We need the lid over a servo motor's encoder, 12,000 a year. It also carries the signal connector and the way out for a sensor's leads. Measure rearwards from its joint with the rear housing; x right, y up, seen from the shaft end.

- Housing: bore 85, at least 3 deep, with a face O-ring just outside it, reaching 89.2 across; M3 threads at (±26, ±40). Its rear face is a cross 97.1 across, with arms 62.1 wide.
- Encoder: 36 across, on the axis, reaches 4 past the joint; leads loop beside it.
- Signal connector, facing rearwards: foot 25.7 square at (15, 16), M2.5 screws at 19.8 pitch, wires within 15.
- Grommet for a 12 mm hole in a 3 mm wall, at (-19, 21).
- Clip for a 9 mm cable plug: M3 at (-15, -12).

Stay within 20 mm of the joint, connector apart. IP65, about 110 °C, no load but cable pull.

A lid with walls of mostly 3 mm suits pressure die casting, so it is A380; only the spigot, joint face, connector pad and holes are machined.

The spigot is 84.96 across and 3 long, which centres the cover with 0.04 of play. The flat face around it closes the O-ring, and the four countersunk M3 screws sit outside the ring. Behind the joint rises a dome, tapering from 87.5 to 82 across. Its roof lies 9.6 inside, 5.6 past the encoder. The screw bosses take 4.6 of that and clear the encoder by 1; the leads have their room beside it.

The connector's pad stands 1 mm proud of the dome, so the cutter faces it without touching the roof. A 3 mm wall is too thin for the screws' threads, so bosses inside take the four M2.5 and the clip's M3 as blind holes, which need no seal. The roof stays 3 mm thick at the grommet, as its groove asks. The cover ends 13.6 behind the joint.

CAD program (CadQuery, mm):

```python
"""Rear cover.

Z runs along the motor's shaft, with 0 at the motor's front flange face. The joint with the rear housing lies at REAR_Z = -115, and rearwards is -Z.
"""

import math
import cadquery as cq

FLANGE = 100
FLANGE_T = 12
LOBE, FLAT, CROWN_R, RELIEF_R, EDGE_R = 32.5, 14, 55, 8, 3.5
REAR_Z = -115
LENGTH = 128.6
DRAFT = 1
BOSS_DRAFT = 3
SEAM = 0.35  # the rear housing's outline lies this far outside the one that body_section draws; COVER_INSET counts from there
COVER_STOCK = 0.5
LEAD_IN = 0.5
SPIGOT_PLAY = 0.04
ROOM_D, COVER_INSET, COVER_T, COVER_SPIGOT_L, DOME_D, DOME_TOP_D, PAD_H = 85, 1, 3, 3, 87.5, 82, 1
COVER_SCREW_X = 26
COVER_SCREW_Y = 40
COVER_SINK = 6.8
COVER_BOSS_Z = -120
GROMMET_AT = (-19, 21)
GROMMET_HOLE = 12
PIGTAIL_AT = (-5, 2)
P_CLIP_Y = -12
P_CLIP_REACH = 10
P_CLIP_DEPTH = 4.8
SIGNAL_AT = (15, 16)
FOOT = 25.7
FOOT_PITCH = 19.8
WIRE_HOLE = 16
FOOT_SCREW_DEPTH = 5.8
PITCH, CLEARANCE = {2.5: 0.45, 3: 0.5, 4: 0.7, 6: 1}, {3: 3.4, 4: 4.5}  # ISO metric threads and their clearance holes
DOME_Z = -LENGTH + PAD_H


def tan(angle):
    return math.tan(math.radians(angle))


def corners(x, y):
    return [(x, y), (-x, y), (-x, -y), (x, -y)]


COVER_SCREWS = corners(COVER_SCREW_X, COVER_SCREW_Y)
FOOT_SCREWS = [(SIGNAL_AT[0] + x, SIGNAL_AT[1] + y) for x, y in corners(FOOT_PITCH / 2, FOOT_PITCH / 2)]
P_CLIP_SCREW = (PIGTAIL_AT[0] - P_CLIP_REACH, P_CLIP_Y)


def rounded(wire, spots):
    """The face within a flat wire, with the corner nearest to each (x, y, radius) rounded."""
    sketch = cq.Sketch().face(wire)
    for x, y, radius in spots:
        sketch = sketch.vertices(cq.selectors.NearestToPointSelector((x, y, 0))).fillet(radius).reset()
    return sketch


def turned(points):
    """Revolves a closed outline through (radius, z) or (radius, z, corner radius) about Z."""
    wire = cq.Wire.makePolygon([cq.Vector(p[0], p[1], 0) for p in points], close=True)
    section = rounded(wire, [p for p in points if len(p) > 2])
    return cq.Workplane("XZ").placeSketch(section).revolve(360, (0, 0, 0), (0, 1, 0))


def drilled_for(size, depth):
    return round(depth + 1.6 * PITCH[size], 1)


def tapped(size, depth):
    """A blind thread from z = 0 upwards, with its core hole and the point of a 140 degree drill."""
    core, drilled = (size - PITCH[size]) / 2, drilled_for(size, depth)
    return turned([(0, 0), (size / 2, 0), (size / 2, depth), (core, depth), (core, drilled), (0, drilled + core * tan(20))])


def body_section(z, inset=0):
    """The body's cross at z, narrowed by the draft."""
    inset -= (z + FLANGE_T) * tan(DRAFT)
    half, lobe, crown = FLANGE / 2 - inset, LOBE - inset, CROWN_R - inset
    edge = half - crown + math.sqrt(crown**2 - (lobe - FLAT) ** 2)
    cross = (
        cq.Workplane("XY")
        .moveTo(-lobe, half)
        .lineTo(lobe, half)
        .lineTo(lobe, lobe)
        .lineTo(edge, lobe)
        .radiusArc((half, FLAT), crown)
        .lineTo(half, -FLAT)
        .radiusArc((edge, -lobe), crown)
        .lineTo(lobe, -lobe)
        .lineTo(lobe, -edge)
        .radiusArc((FLAT, -half), crown)
        .lineTo(-FLAT, -half)
        .radiusArc((-lobe, -edge), crown)
        .lineTo(-lobe, -lobe)
        .lineTo(-edge, -lobe)
        .radiusArc((-half, -FLAT), crown)
        .lineTo(-half, FLAT)
        .radiusArc((-edge, lobe), crown)
        .lineTo(-lobe, lobe)
        .close()
    )
    reliefs = [(x, y, RELIEF_R + inset) for x, y in corners(lobe, lobe)]
    edges = [(x, y, EDGE_R - inset) for x, y in corners(edge, lobe) + corners(lobe, edge)]
    return rounded(cross.val(), reliefs + edges)


def bosses(spots, d, z, height, angle=BOSS_DRAFT):
    """Drafted round bosses or cored holes that rise from z and are d across at their tip."""
    return (
        cq.Workplane("XY", origin=(0, 0, z))
        .pushPoints(spots)
        .circle(d / 2 + height * tan(angle))
        .extrude(height, taper=angle)
    )


def cover_casting():
    """The rear cover as it leaves the die"""
    face_z, back_z, nose_z, roof_z = REAR_Z + COVER_STOCK, REAR_Z - COVER_T, REAR_Z + COVER_SPIGOT_L, DOME_Z + COVER_T
    plate = (
        cq.Workplane("XY", origin=(0, 0, face_z))
        .placeSketch(body_section(face_z, COVER_INSET - SEAM))
        .extrude(back_z - face_z, taper=BOSS_DRAFT)
    )
    dome = turned([(0, nose_z), (ROOM_D / 2 + 0.3, nose_z), (ROOM_D / 2 + 0.5, face_z, 0.6), (DOME_D / 2, face_z), (DOME_D / 2, back_z), (DOME_TOP_D / 2, DOME_Z, 2), (0, DOME_Z)])
    pad = (
        cq.Workplane("XY", origin=(*SIGNAL_AT, roof_z))
        .placeSketch(cq.Sketch().rect(FOOT + 1, FOOT + 1).vertices().fillet(4).reset())
        .extrude(-LENGTH - COVER_STOCK - roof_z, taper=5)
    )
    room = turned([(0, nose_z), (ROOM_D / 2 - 2.5, nose_z), (DOME_TOP_D / 2 - 2.5, roof_z, 1.5), (0, roof_z)])
    return (
        plate.union(dome)
        .union(pad)
        .cut(room)
        .union(bosses([P_CLIP_SCREW], 6.5, roof_z - 1, COVER_BOSS_Z - roof_z + 1, 5))
        .union(bosses(FOOT_SCREWS, 5.5, roof_z - 1, COVER_BOSS_Z - roof_z + 1, 5))
        .cut(bosses([SIGNAL_AT], WIRE_HOLE - 1, -LENGTH - COVER_STOCK, roof_z + LENGTH + COVER_STOCK, 5))
        .cut(bosses([GROMMET_AT], GROMMET_HOLE - 1.2, DOME_Z, COVER_T, 6))
    )


spigot_r, nose_z = (ROOM_D - SPIGOT_PLAY) / 2, REAR_Z + COVER_SPIGOT_L
cover = cover_casting().cut(
    turned([(spigot_r - LEAD_IN, nose_z), (spigot_r, nose_z - LEAD_IN), (spigot_r, REAR_Z, 0.4), (FLANGE, REAR_Z), (FLANGE, nose_z)])
)
back = cq.Plane(origin=(0, 0, REAR_Z - COVER_T), xDir=(1, 0, 0), normal=(0, 0, -1))
cover = (
    cover.copyWorkplane(cq.Workplane(back))
    .pushPoints(COVER_SCREWS)
    .cskHole(CLEARANCE[3], COVER_SINK, 90, COVER_T + 1)
)
cover = cover.cut(cq.Workplane("XY", origin=(*GROMMET_AT, DOME_Z)).circle(GROMMET_HOLE / 2).extrude(COVER_T + 1))
cover = cover.cut(tapped(3, P_CLIP_DEPTH).translate((*P_CLIP_SCREW, DOME_Z)))
cover = cover.cut(cq.Workplane("XY", origin=(*SIGNAL_AT, -LENGTH)).rect(2 * FOOT, 2 * FOOT).extrude(-2))
for x, y in FOOT_SCREWS:
    cover = cover.cut(tapped(2.5, FOOT_SCREW_DEPTH).translate((x, y, -LENGTH)))

result = cover
```
